This piece is the round wall of a small vacuum hood. Take the baseplate's face as zero.

Its foot stands on a shoulder at 6 mm, in a socket 142.4 mm wide and 3 mm deep. Its upper end, at 74.5 mm, carries a flat steel lid of 142 mm. Under the lid is a 45° centring cone, 0.5 mm high and 140.6 mm across at its wide end. Both joints are welded from inside only, and the upper one must fuse right through so that no gap is left.

A fixture 115 mm wide stands within. Outside is 1 bar, inside vacuum, and the lid presses down with 1.6 kN. The hood is baked at 150 °C and lifted by hand, so keep this piece under 1 kg. Thirty a year.

Pressure hardly matters here: with a 3.5 mm wall, hoop stress is 0.1 × 142 / (2 × 3.5) = 2 MPa, and the lid's load adds about 1 MPa. Fit and weight decide the rest.

Stock tube is too uneven for the socket, so I turn the piece inside and out from heavy 304L tube, 146 × 7 mm. Left at full wall, this length would weigh 1.65 kg; turned to 142 mm outside and 135 mm inside it weighs 0.81 kg.

It is 68.5 mm long. The upper end is bevelled at 45° from inside, 3 mm deep, which leaves a 0.5 mm land at the outer edge. The lid rests on that land, and the first weld pass melts through it. The same bevel takes the lid's cone with 0.2 mm to spare all round. A 0.4 mm chamfer leads the foot into its socket.

The part in build123d (millimetres):

```python
"""Shell, upright: z = 0 is its foot, 6 mm above the baseplate's face."""

from build123d import *

EDGE = 0.4  # chamfer on the foot's outer rim, which leads it into its socket
ROOT = 0.5  # the land that a 45 degree weld bevel leaves, which the first pass melts through
SHELL_D, SHELL_L = 142, 68.5
SHELL_WALL = 3.5
UP = (Align.CENTER, Align.CENTER, Align.MIN)


def rims(part, d):
    """The circular edges of diameter d, lowest first."""
    return part.edges().filter_by(GeomType.CIRCLE).filter_by(lambda e: abs(2 * e.radius - d) < 0.01).sort_by(Axis.Z)


bore = SHELL_D - 2 * SHELL_WALL
with BuildPart() as shell:
    Cylinder(SHELL_D / 2, SHELL_L, align=UP)
    Hole(bore / 2)
    chamfer(rims(shell, bore)[-1], SHELL_WALL - ROOT)  # weld bevel, open to the inside
    chamfer(rims(shell, SHELL_D)[0], EDGE)

result = shell.part
```
